Where a 172 mm mast rises out of a robot's top, this ring finishes the opening, clamps a thin metal shield and the plastic cover under it, and carries a finger-safety edge. From the mast's axis: the surface it lies on is flat out to a radius of 112.6 mm; four M4 screws go down at 106 mm, at 45° to front and sides; the rubber edge is 8 mm wide on a mean radius of 96 mm, and its 2.5 mm lead goes down at 160° from the front, counter-clockwise seen from above. A head that tapers to 177 mm across at the ring's height sinks through it when the mast is lowered. Germicidal UV-C tubes shine on it from close by, and peroxide settles on it; 300 a year.

UV-C at this distance would attack a plastic ring, so the collar is metal: 5052-H32 sheet, laser-cut, countersunk, tumbled and powder coated white. The powder is a fluoropolymer, as common polyester or epoxy powder would chalk in this light. The band under the rubber edge is masked and stays bare, as the edge's adhesive holds poorly on a fluoropolymer.

- The bore is 180 mm. It gives the mast 4 mm all round and still lets the 177 mm head pass.
- The outside is 224 mm, just inside the flat seat.
- At 4 mm thick it clamps evenly between four screws. The countersinks go 2.25 mm deep, so the heads lie flush and wipe clean.
- The rubber edge covers radii from 92 to 100 mm. The 9 mm screw heads begin at 101.5 mm, so edge and screws sit side by side.
- A 4 mm hole under the edge takes its lead out of the light.

The part in CadQuery (millimetres):

```python
"""Collar."""

import math
import cadquery as cq

COLLAR_BORE_R = 90
COLLAR_R = 112
COLLAR_T = 4
COLLAR_SCREW_R = 106
COLLAR_SCREW_AZ = (-135, -45, 45, 135)
NECK_EDGE_R = 96
NECK_EDGE_AZ = 160
NECK_EDGE_HOLE = 4
CLEAR = {2.9: 3.2, 3: 3.4, 3.5: 3.8, 4: 4.5, 5: 5.5, 6: 6.6, 8: 8.5, 10: 10.5}
SUNK = {3: 6.8, 4: 9, 5: 11.2, 6: 13.5}  # countersinks for ISO 10642 heads


def sin(degrees):
    return math.sin(math.radians(degrees))


def cos(degrees):
    return math.cos(math.radians(degrees))


def polar(r, azimuth):
    return r * sin(azimuth), -r * cos(azimuth)


def make_sleeve(bore, outside, length):
    """A plain ring on z = 0."""
    return cq.Workplane("XY").circle(outside / 2).circle(bore / 2).extrude(length)


COLLAR_SCREWS = [polar(COLLAR_SCREW_R, az) for az in COLLAR_SCREW_AZ]
NECK_EDGE_LEAD = polar(NECK_EDGE_R, NECK_EDGE_AZ)

collar = (
    make_sleeve(2 * COLLAR_BORE_R, 2 * COLLAR_R, COLLAR_T)
    .faces(">Z")
    .workplane(origin=(0, 0, COLLAR_T))
    .pushPoints(COLLAR_SCREWS)
    .cskHole(CLEAR[4], SUNK[4], 90)
    .pushPoints([NECK_EDGE_LEAD])
    .hole(NECK_EDGE_HOLE)
)

result = collar
```
